Inside a track idler's 84 mm wide hub, two 6206 bearings (30 x 62 x 16 mm, inner rings 40.4 mm over the shoulder) sit flush with the hub's ends on a fixed 30 mm axle. Something must hold their inner rings apart while fork arms and M12 end bolts squeeze the row with up to 30 kN; it stands still, while circlips in the hub turn round it with ears that reach in to a diameter of 50 mm. 120 a year.

The length follows from the bearings: 84 - 2 x 16 = 52 mm. If the piece were shorter, the clamp would draw the inner rings together and load the balls sideways, so its two end faces must be square and true to length.

The outside is 40 mm. That backs nearly the whole 40.4 mm shoulder of the inner ring, stays off the seals, and clears the circlips' ears by 5 mm all round. The 30.4 mm bore slides easily over the axle. Between them lie 531 mm² of steel, so 30 kN gives 56 MPa, which plain S235 carries easily.

It is bored, faced and parted off from tube, which wastes less than drilling bar. All edges are broken by 0.5 mm so that no burr holds it off a bearing. A thin zinc coat protects it from damp that gets into the hub.

The part in OpenSCAD (millimetres):

```openscad
// Inner spacer.

$fn = 96;

IDLER_HUB_L = 84;
IDLER_BEARING = [30, 62, 16, 40.4];  // 6206
SPACER_D = 40;
SPACER_BORE = 30.4;

INNER_SPACER_L = IDLER_HUB_L - 2 * IDLER_BEARING[2];
bore = SPACER_BORE;
across = SPACER_D;
z0 = 0;
z1 = INNER_SPACER_L;
edge = 0.5;

a = bore / 2;
b = across / 2;

// A body of revolution about z, from its half section (radius, z).
module turned(corners) {
    rotate_extrude()
        polygon(corners);
}

turned([
    [a + edge, z0],
    [b - edge, z0],
    [b, z0 + edge],
    [b, z1 - edge],
    [b - edge, z1],
    [a + edge, z1],
    [a, z1 - edge],
    [a, z0 + edge]
]);
```
